This body holds one of a robot arm's large joints and carries the next link on a branch at right angles; 90 are needed a year. From the crossing of joint axis z and branch axis x, it takes a gear of 110 mm diameter bearing at z = -19 on twelve M4 screws (102 circle), a seal plate of 95 × 2.6 behind it, an 85 × 13 stator from z = -10 with windings 5.5 beyond each end, and a 42 × 7 bearing with a 2 mm spring from z = 10; a circuit board's four M3 posts stand at z = 20.5 on radius 49, a brake pin's 11 mm guide sinks 6 into that face on radius 34, with its coil on two M3 screws, and a cap closes a plane through z = 49, tilted 11°. The next link's 102 × 11 spigot enters the branch at x = 74, held by eight radial M4 screws 5.7 from that face and a 3 mm clocking pin, the turning part below starts at z = -62 and carries a 1.2 mm slide ring on that face, cables pass from board to branch, the motor's three leads pass the back wall to the board with a 6 × 5 mm plug, and the joint carries up to 182 N m.

Barrel, branch and cable room make a hollow shape that would waste most of a billet, and 90 a year do not pay for a die. So it is sand-cast in A356 with a core, then milled and powder-coated.

The seats for gear, seal plate, stator and bearing open toward the output and step down: 110, 95, 85, then 42 mm. One set-up bores them, which keeps gear, motor and bearing on one axis. The back wall is 10.5 thick: bearing and spring take 9, and a 1.5 lip stops the spring.

The barrel is 120 across, which leaves 5 round the gear and 3 under the cap. A 4 mm sleeve holds the stator; four 10 mm ribs carry the board's posts. The two away from the branch tie the sleeve to the barrel's wall; the other two end in the branch's opening and stand on the ring below. Outside the sleeve the room stays open for cables.

The branch's collar is 6 thick. At 182 N m each radial screw takes 182 / (8 × 0.051) = 446 N, and countersinks keep the heads below the surface. The barrel ends at z = -60.5, 1.5 above the turning part; the 1.2 slide ring between them leaves 0.3 clear.

CAD program (FreeCAD, mm):

```python
"""Large housing."""

import math
import FreeCAD as App
import Part
from FreeCAD import Vector

JOINT_GAP = 1.5
SEAM_SLANT = 11
SKIRT_WALL, CAST_STOCK, CAST_R = 3, 1.5, 3
BOND = 0.05
CLOCK_PIN_Z = 2.8
NOTCH_W = 3.1
HEAD_SINK = 0.3
GUIDE_D = 11
GUIDE_SEAT = 6
SOLENOID_FEET = [(1, -12), (1, 12)]
LEAD_IN = 0.5
SEAL_RECESS = 2.6
WINDING_GAPS = (0.9, 1.5)
LEAD_HOLE = 8.5


class Module:
    """One size of joint. Its axis is z, with the cap at +z and the output at -z; the branch leaves along +x."""

    d, end, port, top, seam, blend = 120, 60.5, 74, 70, 49, 3
    collar, posts, post_r = 114, 4, 49
    spigot, spigot_l, m, screws, flange_t = 102, 11, 4, 8, 6
    gear_d, gear_l, gear_pcd, ring_l, race, gear_screws = 110, 37, 102, 17, 93, 12
    bearing, wave = (30, 42, 7), (41.6, 35, 2, 0.5)
    stator_d, stack, overhang, rim, wall_t = 85, 13, 5.5, 2.2, 10.5
    pin_r, gear_screw = 34, 25

    def __init__(self):
        self.out = self.end + JOINT_GAP  # the turning part's collar begins this far below the origin
        self.face = self.flange_t - self.out  # the circular spline bears on the output flange here
        self.seat = self.face + self.gear_l  # the flexspline's brim bears on the housing here
        self.stack_z = self.seat + SEAL_RECESS + WINDING_GAPS[0] + self.overhang
        self.wall_z = self.stack_z + self.stack + self.overhang + WINDING_GAPS[1]
        self.deck = self.wall_z + self.wall_t  # the back wall's face toward the cap
        self.room_d = self.d - 2 * SKIRT_WALL
        self.screw_z = self.spigot_l / 2 + 0.2
        self.post_angles = [(k + 0.5) * 360 / self.posts for k in range(self.posts)]
        self.brake_angle, self.lead_angle = 360 / self.posts, -360 / self.posts
        self.lead_r = self.stator_d / 2 - self.rim - 2.2
        self.lead_hole_r = self.lead_r + 2 - LEAD_HOLE / 2
        self.seal_plate_d = self.race + 2
        self.socket = App.Placement(Vector(self.port, 0, 0), App.Rotation(Vector(0, 1, 0), 90))


LARGE = Module()
SLEEVE_WALL = 4
SEAT_RING_L = 14
POST_BOSS_D = 10
PITCH = {3: 0.5, 4: 0.7}
SUNK_HEAD = 2.24  # ISO 10642, times the thread
X, Y, Z = Vector(1, 0, 0), Vector(0, 1, 0), Vector(0, 0, 1)


def polar(r, angle):
    return r * math.cos(math.radians(angle)), r * math.sin(math.radians(angle))


def circle_of(d, count):
    """Places on a bolt circle, half a step off the x axis."""
    return [polar(d / 2, (k + 0.5) * 360 / count) for k in range(count)]


def rod(d, z0, z1, xy=(0, 0)):
    return Part.makeCylinder(d / 2, z1 - z0, Vector(*xy, z0))


def hole(place, d, depth, along=Vector(0, 0, -1), tap=False, sink=0):
    """The cutter for one hole; under a blind thread the core hole runs three pitches on."""
    start = place - along * 0.2
    cutter = Part.makeCylinder(d / 2, depth + 0.2, start, along)
    if tap:
        pitch = PITCH[d]
        cutter = cutter.fuse(Part.makeCylinder((d - pitch) / 2, depth + 3 * pitch + 0.2, start, along))
    if sink:
        cutter = cutter.fuse(Part.makeCone(sink / 2 + 0.2, 1, sink / 2 - 0.8, start, along))
    return cutter


def collar_holes(j):
    holes = []
    for k in range(j.screws):
        a = (k + 0.5) * 360 / j.screws
        place = j.socket.multVec(Vector(*polar(j.collar / 2, a), -j.screw_z))
        inward = j.socket.Rotation.multVec(Vector(*polar(-1, a), 0))
        holes.append(hole(place, j.m + 0.4, (j.collar - j.spigot) / 2 + 0.3, inward, sink=SUNK_HEAD * j.m + 2 * HEAD_SINK))
    return holes


def collar_notch(j):
    depth = (j.collar - j.spigot) / 2 + 1
    return Part.makeBox(2 * CLOCK_PIN_Z, NOTCH_W, depth,
                        Vector(j.port - 2 * CLOCK_PIN_Z, -NOTCH_W / 2, -(j.spigot / 2 - 0.5) - depth))


def housing_skin(j):
    """Barrel and branch, blended, and cut on a slant under the cap."""
    barrel = rod(j.d, -j.d, j.d).rotated(Vector(), Z, 180)  # keeps the seam away from the branch
    branch = Part.makeCylinder(j.collar / 2, j.port, Vector(), X)
    skin = barrel.fuse(branch).removeSplitter()
    skin = skin.makeFillet(j.blend, [e for e in skin.Edges if not isinstance(e.Curve, (Part.Line, Part.Circle))])
    rise = j.d * math.tan(math.radians(SEAM_SLANT))
    side = Part.makePolygon([
        Vector(-j.d, -j.d, -j.end), Vector(j.d, -j.d, -j.end),
        Vector(j.d, -j.d, j.seam + rise), Vector(-j.d, -j.d, j.seam - rise),
        Vector(-j.d, -j.d, -j.end)])
    return skin.common(Part.Face(side).extrude(Y * (2 * j.d)))


def housing_room(j, reach=5):
    """The cored room under the cap and in the branch"""
    sleeve, wall = j.stator_d / 2 + SLEEVE_WALL, j.room_d / 2 - CAST_STOCK
    floor, top = j.seat + SEAT_RING_L, j.deck + CAST_STOCK
    room = Part.makeCylinder(j.spigot / 2 - 2, j.port + reach, Vector(), X)
    room = room.cut(rod(j.d, -j.end, floor))
    core = rod(2 * wall, floor, j.top + reach)
    core = core.makeFillet(CAST_R, [e for e in core.Edges if isinstance(e.Curve, Part.Circle) and abs(e.CenterOfMass.z - floor) < 0.01])
    room = room.fuse(core).removeSplitter()

    # the motor sits in a sleeve; the posts' bosses away from the branch tie it to the wall
    foot, shoulder = Vector(sleeve + CAST_R, 0, floor), Vector(sleeve, 0, floor + CAST_R)
    bend = CAST_R * (1 - math.sqrt(0.5))
    sides = Part.makePolygon([
        foot, Vector(wall - 4, 0, floor), Vector(wall, 0, floor - 1), Vector(0, 0, floor - 1),
        Vector(0, 0, top), Vector(sleeve, 0, top), shoulder])
    arc = Part.Arc(shoulder, Vector(sleeve + bend, 0, floor + bend), foot).toShape()
    profile = Part.Face(Part.Wire(sides.Edges + [arc]))
    room = room.cut(profile.revolve(Vector(), Z, 360))
    for angle in j.post_angles:
        boss = Part.makeBox(j.d / 2 - 1 - j.stator_d / 2, POST_BOSS_D, top - floor,
                            Vector(j.stator_d / 2, -POST_BOSS_D / 2, floor))
        room = room.cut(boss.rotated(Vector(), Z, angle))
    return room


def housing_bores(j):
    """Diameter and floor of each step from the output end: gear, seal plate, stator, windings, bearing, shaft"""
    return [(j.gear_d + 0.04, j.seat), (j.seal_plate_d, j.seat + SEAL_RECESS), (j.stator_d + BOND, j.stack_z + j.stack), (j.stator_d - 2 * j.rim, j.wall_z),
            (j.bearing[1], j.wall_z + j.bearing[2] + j.wave[2]), (j.wave[1], j.deck + 2)]


def housing_mouths(j):
    """Lead-ins for the gear, the stator and the bearing"""
    return [(j.gear_d, -j.end), (j.stator_d, j.seat + SEAL_RECESS), (j.bearing[1], j.wall_z)]


def gear_holes(j):
    return [hole(Vector(*p, j.seat), j.m, j.gear_screw - j.ring_l + 1.2, Z, tap=True) for p in circle_of(j.gear_pcd, j.gear_screws)]


def deck_holes(j):
    brake = App.Rotation(Z, j.brake_angle)
    feet = [brake.multVec(Vector(j.pin_r + x, y, j.deck)) for x, y in SOLENOID_FEET]
    return [*(hole(Vector(*polar(j.post_r, a), j.deck), 3, 7, tap=True) for a in j.post_angles),
            *(hole(p, 3, 5, tap=True) for p in feet),
            hole(Vector(*polar(j.pin_r, j.brake_angle), j.deck - GUIDE_SEAT), 2, j.wall_t - GUIDE_SEAT),  # vents the brake pin
            hole(Vector(*polar(j.lead_hole_r, j.lead_angle), j.deck), LEAD_HOLE, j.wall_t)]


def collar_bore(j):
    return [Part.makeCylinder(j.spigot / 2, j.spigot_l + 0.5, Vector(j.port - j.spigot_l - 0.5, 0, 0), X),
            Part.makeCone(j.spigot / 2 - 0.5, j.spigot / 2 + 0.5, 1, Vector(j.port - 1, 0, 0), X),
            collar_notch(j)]


j = LARGE

part = housing_skin(j).cut(housing_room(j))
cutters = [rod(d, -j.end, floor) for d, floor in housing_bores(j)]
for d, mouth in housing_mouths(j):
    cutters.append(Part.makeCone(d / 2 + LEAD_IN + 3, d / 2 - LEAD_IN, 3 + 2 * LEAD_IN, Vector(0, 0, mouth - 3)))
cutters.append(rod(GUIDE_D, j.deck - GUIDE_SEAT, j.top, polar(j.pin_r, j.brake_angle)))
cutters.append(rod(j.room_d, j.deck, j.top))
cutters += collar_bore(j)
cutters += gear_holes(j) + deck_holes(j) + collar_holes(j)
for cutter in cutters:
    part = part.cut(cutter)

result = part.removeSplitter()
Part.show(result)
```
